Five keys on a laboratory chiller's control panel work push switches on a circuit board behind it. Sizes are in mm; points are (x,y) on the panel's face, from the first round key's centre.

- Round keys at (0,0), (38.5,0), (59.5,0); a down arrow at (60,28.5) and an up arrow at (60,41.5).
- Panel wall: 3 thick, with 15 mm round holes and one 15 x 31 slot for both arrows, all cut 18° off square and rising inward.
- Overlay on the panel: 0.5 thick, its openings 0.3 larger all round than keys of 13 mm diameter and triangular arrows in a 15 mm circle.
- Board: 6.5 behind the wall's inner face, with switches 5 high under the keys.
- Digits show through x -10.5 to 45.5, y 26 to 50; keep this clear.
- Wet fingers press the keys; splashes should not reach the board.
- 1,500 a year.

Five loose keys would each need a guide and a seal. One silicone moulding gives all five, joined by a web that also covers the panel's holes from behind. Silicone stays soft and springs back, and it is pressed in a simple mould that parts at the web's front face.

The web is 1.1 mm thick. With 6.5 mm between wall and board and switches 5 mm high, that leaves 0.4 mm, so no key rests on its switch. The web laps the slanting holes by at least 1.6 mm. It is L-shaped, to stay clear of the digits.

Six feet of 3.5 mm diameter fill the 6.5 mm down to the board. They hold the web against the wall, so the mat is trapped without screws or glue, and a pressed key bends the web between them.

The keys rise 4.3 mm from the web: 3 mm through the wall, 0.5 mm through the overlay and 0.8 mm proud, where a finger can feel them.

The part in FreeCAD (millimetres):

```python
"""Key mat. The first round key's centre is at (-16.5, 13.5); z = 0 is the web's front face, and the keys rise along +z."""

import math

import FreeCAD as App
import Part
from FreeCAD import Vector

Z = Vector(0, 0, 1)
SIDES = (-1, 1)
FASCIA_WALL = 3
OVERLAY_T = 0.5
KEY_D, ROUND_KEYS, ARROW_U, ARROW_V, ARROW_APART = 13, [(-16.5, 13.5), (22, 13.5), (43, 13.5)], 43.5, 48.5, 13
ARROW_KEYS = [(ARROW_U, ARROW_V + s * ARROW_APART / 2) for s in SIDES]
ARROW_R = 7.5
KEY_PROUD = 0.8
MAT_HALF = 10
MAT_TOP = 67.5
MAT_FOOT = 3.5
MAT_ROUND = 3
MAT_FEET = [(-23.5, 6.5), (-23.5, 20.5), (3, 13.5), (50.5, 6.5), (ARROW_U, 27.5), (ARROW_U, 64.5)]  # they stand on the board
KEY_WEB = 1.1  # leaves 0.4 over the switches
DISPLAY_DEPTH = 9.5


def rounded_prism(points, height, radius):
    """A prism from z = 0 with its upright edges rounded."""
    corners = [Vector(x, y, 0) for x, y in points]
    prism = Part.Face(Part.makePolygon(corners + corners[:1])).extrude(Z * height)
    upright = [e for e in prism.Edges if e.BoundBox.ZLength > abs(height) / 2]
    return prism.makeFillet(radius, upright)


def keys(height):
    """The five keys."""
    shapes = []
    for s, (x, y) in zip(SIDES, ARROW_KEYS):
        angles = [math.radians(s * 90 + i * 120) for i in range(3)]
        corners = [(x + ARROW_R * math.cos(a), y + ARROW_R * math.sin(a)) for a in angles]
        shapes.append(rounded_prism(corners, height, 0.6))
    for x, y in ROUND_KEYS:
        shapes.append(Part.makeCylinder(KEY_D / 2, height, Vector(x, y, 0)))
    return shapes


left, low = (size - MAT_HALF for size in ROUND_KEYS[0])
inner, right, knee = ARROW_U - MAT_HALF, ARROW_U + MAT_HALF, low + 2 * MAT_HALF
web = rounded_prism(
    [(left, low), (right, low), (right, MAT_TOP), (inner, MAT_TOP), (inner, knee), (left, knee)],
    -KEY_WEB,
    MAT_ROUND,
)
feet = [
    Part.makeCylinder(MAT_FOOT / 2, DISPLAY_DEPTH - FASCIA_WALL, Vector(x, y, 0), Vector(0, 0, -1))
    for x, y in MAT_FEET
]
mat = web.multiFuse(feet).removeSplitter()
mat = mat.multiFuse(keys(FASCIA_WALL + OVERLAY_T + KEY_PROUD)).removeSplitter()

result = mat
Part.show(result)
```
